- Job: press a robot's battery back against an upright panel, so that it stays put even upside down.
- Battery: 151 mm wide, 65 deep, 94 high, 2.4 kg, in a plastic case.
- Datum: the panel's front face, the robot's middle and the deck's top.
- Two M4 studs stand out 73 mm from the panel, 78.5 mm either side of the middle and 49 mm up. Each takes a nut 3.2 mm high.
- Load: 24 N of battery held by friction on two faces. At a coefficient of 0.25 that needs 48 N of clamping.
- The deck ends 101 mm in front of the panel.
- One a year; the battery is changed with a spanner.

Two studs and a flat battery face ask for no more than a straight bar with two holes. I saw it from 19 x 3.2 mm aluminium flat and drill it.

With 48 N spread along the 157 mm between the studs, the moment is 48 x 157 / 8 = 940 N mm. The section gives 19 x 3.2² / 6 = 32 mm³, so the stress is 29 MPa, far below yield. The 19 mm width also spreads the pressure on the plastic case.

Thickness has a limit as well. Battery, bar and nut add up to 65 + 3.2 + 3.2 = 71.4 mm, which leaves 1.6 mm of stud showing. The bar is 176 mm long, with 9.5 mm beyond each hole's centre. The holes are 4.5 mm, so it slips over both studs easily.

The model, in build123d:

```python
"""Clamp bar, lying flat. The face that bears on the battery is z = 0, x runs across the robot and y up.

The origin is the middle of that face: 65 mm in front of the panel, on the robot's middle and 49 mm over the deck.
"""

from build123d import *

M4_CLEAR = 4.5
CLAMP_Y = 78.5
BAR_L, BAR_W, BAR_T = 176, 19, 3.2
CUT = Mode.SUBTRACT

with BuildPart() as bar:
    with BuildSketch():
        Rectangle(BAR_L, BAR_W)
        with GridLocations(2 * CLAMP_Y, 0, 2, 1):
            Circle(M4_CLEAR / 2, mode=CUT)
    extrude(amount=BAR_T)

result = bar.part
```
